- Marks the network socket on a robot's white connector plate. The user socket nearby has the same M12 thread, and hirers mix them up.
- Datum: centre of the network socket, on the plate's outer face.
- The socket's lock nut, 15 mm across flats, lies on the plate's outer face; the cable plug is 15 mm across.
- The plate has two M3 threads, 14.5 mm left and right of the centre.
- Plate edges: 35 mm to one side, 33 mm above. The next plug begins 31 mm below.
- No load but knocks from plugs; dry rooms; must not wear off as a label would.
- 4,000 a year.

A mark that can't peel off calls for a metal frame. Mild steel, 2 mm thick, is laser-cut, tumbled so that its edges don't scratch hands, and blackened to stand out on white.

The window is 20 × 19 mm, so it clears the lock nut, 17.3 mm over its corners, by 0.8 mm or more, and a 15 mm plug by at least 2 mm. Outside it measures 38 × 24 mm, well short of the plate's edges and the next plug. Above and below the window 2.5 mm of metal remain.

The side bars are 9 mm wide, to seat the heads of two M3 screws. Each 3.4 mm hole sits in the middle of its bar, with 2.8 mm of metal on both sides.

The part in CadQuery (millimetres):

```python
"""Socket frame, drawn in its place on the robot.

The network socket's centre on the plate's outer face is at (-144.2, -28, 148); -X points out of the plate, and Z up.
"""

import math
import cadquery as cq


def ring(pcd, count, first=0, at=(0, 0)):
    return [radial(pcd / 2, first + 360 * k / count, at) for k in range(count)]


def radial(radius, angle, at=(0, 0)):
    return at[0] + radius * math.cos(math.radians(angle)), at[1] + radius * math.sin(math.radians(angle))


def grid(us, vs):
    return [(u, v) for u in us for v in vs]


CLEAR = {3: 3.4, 4: 4.5, 5: 5.5, 6: 6.6, 8: 9, 10: 11, 12: 13.5}
BOX_REAR = -140
GASKET = 1.2
PANEL_THICK = 3
PANEL_FACE = BOX_REAR - GASKET - PANEL_THICK
PANEL_SOCKETS = {"Power": [(25, 92)], "Signal": [(-35, 106)], "User": [(-15, 78)], "Network": [(-28, 148)], "Air": grid((22, 39), (137, 154))}
SOCKET_FRAME, SOCKET_FRAME_WINDOW, SOCKET_FRAME_THICK = (38, 24), (20, 19), 2
SOCKET_FRAME_THREADS = ring(29, 2, 0, *PANEL_SOCKETS["Network"])


def plate(size, radius):
    return (
        cq.Workplane("YZ", origin=(PANEL_FACE, 0, 0))
        .pushPoints(PANEL_SOCKETS["Network"])
        .rect(*size)
        .extrude(-SOCKET_FRAME_THICK)
        .edges("|X")
        .fillet(radius)
    )


screw_holes = (
    cq.Workplane("YZ", origin=(PANEL_FACE, 0, 0))
    .pushPoints(SOCKET_FRAME_THREADS)
    .circle(CLEAR[3] / 2)
    .extrude(-SOCKET_FRAME_THICK)
)

frame = plate(SOCKET_FRAME, 3).cut(plate(SOCKET_FRAME_WINDOW, 2)).cut(screw_holes)

result = frame
```
